- Drain fitting under a drone's spray tank: holds the strainer and passes the liquid to the pump's hose.
- Datum: sealing face under the tank's neck; depths run downward.
- Neck: 64 mm bore. A rubber ring, 65 mm inside, seals between neck and fitting.
- A hand-turned nut lifts the fitting against the neck. Its thread is 77.2 mm inside, and the fitting must pass through it. Its lip has a 58 mm hole.
- The fitting must turn before the nut is tight, to aim the hose.
- Strainer basket: rim 48.3 mm across, standing up into the neck.
- Hose elbow: G3/8 thread, 8 mm long, with an O-ring.
- Liquid: crop-protection products, about 0.03 bar.
- 150 needed a year.

Polypropylene stands most spray chemicals, and 150 pieces a year do not call for a mould. The part is fully round, so I turn it from PP.

A flange, 76 mm across and 3 mm thick, passes through the nut's thread and rests on its lip with 9 mm of overlap all round. Its flat top presses on the rubber ring. The 57 mm body turns freely in the lip's 58 mm hole, so the elbow can be aimed first and clamped after.

The strainer presses into a 48 mm recess, 4 mm deep, and stands on a ledge. Below it a funnel narrows to the port, so little liquid stays behind. The body is 22 mm deep, which leaves 12 mm for the G3/8 thread, more than the elbow's 8 mm.

The part in build123d (millimetres):

```python
"""Outlet."""

from build123d import *

NECK_D = 80
OUTLET_D, OUTLET_H, OUTLET_FLANGE_T, STRAINER_D = 57, 22, 3, 48
PORT_D = 16.66
PORT_L = 12
OUTLET_FLANGE_D = NECK_D - 4
OUTLET_OUTSIDE = [(OUTLET_D - 4, -OUTLET_H), (OUTLET_D, 2 - OUTLET_H), (OUTLET_D, -OUTLET_FLANGE_T), (OUTLET_FLANGE_D, -OUTLET_FLANGE_T), (OUTLET_FLANGE_D, 0)]
OUTLET_FUNNEL = [(STRAINER_D, 0), (STRAINER_D, -4), (STRAINER_D - 4, -4), (PORT_D + 2, PORT_L - OUTLET_H)]
profile = OUTLET_OUTSIDE + OUTLET_FUNNEL + [(PORT_D, PORT_L - OUTLET_H), (PORT_D, -OUTLET_H)]
axis = Axis.Z

with BuildPart() as solid:
    with BuildSketch(Plane.XZ):
        Polygon(*[(d / 2, t) if axis == Axis.Z else (t, d / 2) for d, t in profile], align=None)
    revolve(axis=axis)

result = solid.part
```
